The front end of a robot's arm is an open aluminium tube at the height of people's hands. Close it neatly.

- Tube: 57 wide, 64 high, 2 mm wall, outside corners rounded 2.5 mm, black, with a sawn end.
- A 7.5 mm slot in the top wall, centred 5 mm right of the middle, runs out at this end and leaves the wall there free to be squeezed.
- Countersunk holes for M3 × 8 screws are in the top and bottom walls, 7 mm left of the middle and 5 mm behind the end.
- Inside, a bearing block begins 10 mm behind the end.
- No screw may show on the front face, and no sharp edge may be left for a hand.
- Loads are knocks and leaning hands only.
- Quantity: 60 a year.

A plate with a spigot closes the tube and lets the screws come in from above and below, so the face stays plain. I mill both from one piece of 6061, then tumble it and powder coat it black like the tube, with the threads plugged and tape round the spigot, open only for 7 mm under the slot, where the metal would show.

The plate is 3 mm thick and 58 × 65 mm, so it stands 0.5 mm past the tube all round and covers the sawn edge. Its front edge is rounded 1 mm.

The spigot is 52.6 × 59.8 mm in a 53 × 60 mm opening. It slides in, yet stops the slotted wall from being squeezed by more than 0.4 mm. Hence the tape: powder lies 0.06 to 0.1 mm thick, and on top and bottom together it would take 0.12 to 0.2 mm of the 0.2 mm of play in height. It reaches 9.5 mm in, 0.5 mm short of the bearing block.

The spigot is hollow, with nearly 6 mm left at top and bottom. An M3 × 8 screw has 6 mm beyond the tube's wall, so it gets about its full length of thread there. The side walls need no thread and are 3.8 mm.

CAD program (CadQuery, mm):

```python
"""Arm cap. The tube's middle is at x = z = 0 and its end at y = -360; the front faces -y."""

import cadquery as cq

ARM_W = 57
ARM_H = 64
ARM_R = 2.5
NOSE_Y, CAP_T, CAP_LIP, CAP_EDGE_R = -363, 3, 0.5, 1
ARM_WALL = 2
CAP_SPIGOT = 9.5
CAP_RIM = 6
CASING_FRONT = NOSE_Y + CAP_T
ROOM_U, ROOM_W = ARM_W / 2 - ARM_WALL, ARM_H / 2 - ARM_WALL
CAP_SCREW_U, CAP_SCREW_Y = -7, -355


def spigot_block(width, height, r):
    """A block with rounded corners, from the back of the cap's plate to the spigot's end."""
    return (
        cq.Workplane("XZ", origin=(0, CASING_FRONT, 0))
        .rect(width, height)
        .extrude(-CAP_SPIGOT)
        .edges("|Y")
        .fillet(r)
    )


cap_screws = (
    cq.Workplane("XY", origin=(CAP_SCREW_U, CAP_SCREW_Y, 0))
    .circle(3 / 2)
    .extrude(ROOM_W, both=True)
)

spigot = spigot_block(2 * ROOM_U - 0.4, 2 * ROOM_W - 0.2, 2).cut(
    spigot_block(2 * ROOM_U - 8, 2 * (ROOM_W - CAP_RIM), 6)
)

cap = (
    cq.Workplane("XZ", origin=(0, CASING_FRONT, 0))
    .rect(ARM_W + 2 * CAP_LIP, ARM_H + 2 * CAP_LIP)
    .extrude(CAP_T)
    .edges("|Y")
    .fillet(ARM_R)
    .faces("<Y")
    .edges()
    .fillet(CAP_EDGE_R)
    .union(spigot)
    .cut(cap_screws)
)

result = cap
```
